A video processor in a camera's head, vented at the back above and below it, gives off 0.9 W all day and needs a larger surface to shed it, in air at up to about 60 °C. Take the centre of its 10 x 10 mm top as datum, with heights toward the back of the head. A soft pad 1.5 mm thick, of 3 W/mK, lies on it and wants to be squeezed by a quarter; plugs around it reach 3.55 mm; two bosses of the rear shell end at 5.03 mm, 13.5 mm above and below centre, for 2 mm screws. At that height the shell's inside is a circle of 25.6 mm radius. The part arrives with the shell as the head is closed, and 20,000 are needed yearly.

The pad must end up 1.125 mm thick, yet the plugs stand at 3.55 mm, so a flat plate cannot touch it. I stamp 1.21 mm aluminium 5052, soft enough to emboss, and push out a boss 2.7 mm high. With the plate's back on the shell's bosses, its front clears the plugs by nearly 0.3 mm and the boss gives the right squeeze.

The boss is 14 mm across its top, about the diagonal of the pad, and has 45° flanks that form easily. Through the pad the processor's heat costs 0.9 x 0.001125/(3 x 0.0001) = 3.4 K.

The outline is 49 x 36 mm with corners of 17 mm. These keep it about 1 mm inside the round shell while using most of the area. Two 2.3 mm holes take the screws. Embossing, piercing and blanking follow each other in the press. Black anodising then lets the plate radiate to the shell as well as warm the air.

The model, in CadQuery:

```python
"""Heat spreader. Screwed into the rear shell, between its vents; the embossed boss meets the processor's pad as the head is closed.
Here z = 0 is the plate's back, which lies on the shell's bosses 5.03 mm behind the processor's top, and +z points to the processor."""

import cadquery as cq

SMALL_CLEAR = 2.3
SPREADER_W, SPREADER_L, SPREADER_T, SPREADER_CORNER = 49, 36, 1.21, 17
EMBOSS_D, EMBOSS_H = 14, 2.7
SPREADER_SCREWS = [(0, -13.5), (0, 13.5)]

top = EMBOSS_D / 2
emboss = (
    cq.Workplane("XZ")
    .polyline([(0, 0), (top + EMBOSS_H, 0), (top, EMBOSS_H), (0, EMBOSS_H)])
    .close()
    .revolve(360, (0, 0, 0), (0, 1, 0))
)

spreader = (
    cq.Workplane("XY")
    .box(SPREADER_W, SPREADER_L, SPREADER_T, centered=(True, True, False))
    .edges("|Z")
    .fillet(SPREADER_CORNER)
    .faces(">Z")
    .workplane(origin=(0, 0, SPREADER_T))
    .pushPoints(SPREADER_SCREWS)
    .hole(SMALL_CLEAR)
    .union(emboss.translate((0, 0, SPREADER_T)))
    .cut(emboss)
)

result = spreader
```
